- 3,200 a year, eight in each robot table.
- Job: stiffen the corner where a horizontal rail meets a leg, just under the table top.
- Datum: the corner between the leg's face and the rail's underside, at 90 degrees. The rail is 40 mm wide, and the gusset stands on its middle line. The fillet weld between rail and leg runs through this corner.
- Room: 180 mm down the leg before the next cross member; along the rail, up to half its length, which is 390 mm or more.
- Load: when the arm's main axis brakes at its peak, the leg bends the corner with about 350 N m, in both directions.
- Indoors, dusty; the table is painted.

A triangular plate in the corner shortens the free leg and takes bending that would otherwise fall on the joint's edge alone. The plate runs 90 mm down the leg and 75 mm along the rail.

It is 8 mm S235, laser-cut, since the shape is flat and needs no other work. Both tips end in an 8 mm flat instead of a point. A sharp tip would burn away in welding.

The plate's inner corner is cut off, 10 mm along each edge. A square corner would land on the weld between rail and leg, and the plate's edges couldn't lie flat on both.

From this cut to the sloping edge the plate measures 56 mm. If that section alone carried the 350 N m, it would see 350,000 / (8 x 56² / 6) = 84 MPa, far below the 235 MPa at which the steel yields. The outline has no hand, so one part serves all eight corners.

The model, in FreeCAD:

```python
"""Top gusset."""

import FreeCAD as App
import Part
from FreeCAD import Vector

GUSSET_T = 8
TOP_GUSSET = (75, 90)
CORNER_CUT = 10  # clears the weld between rail and leg


def gusset(w, h):
    points = [(CORNER_CUT, 0), (w, 0), (w, 8), (8, h), (0, h), (0, CORNER_CUT)]
    outline = Part.makePolygon([Vector(x, y, 0) for x, y in points + points[:1]])
    return Part.Face(outline).extrude(Vector(0, 0, GUSSET_T))


result = gusset(*TOP_GUSSET)
Part.show(result)
```
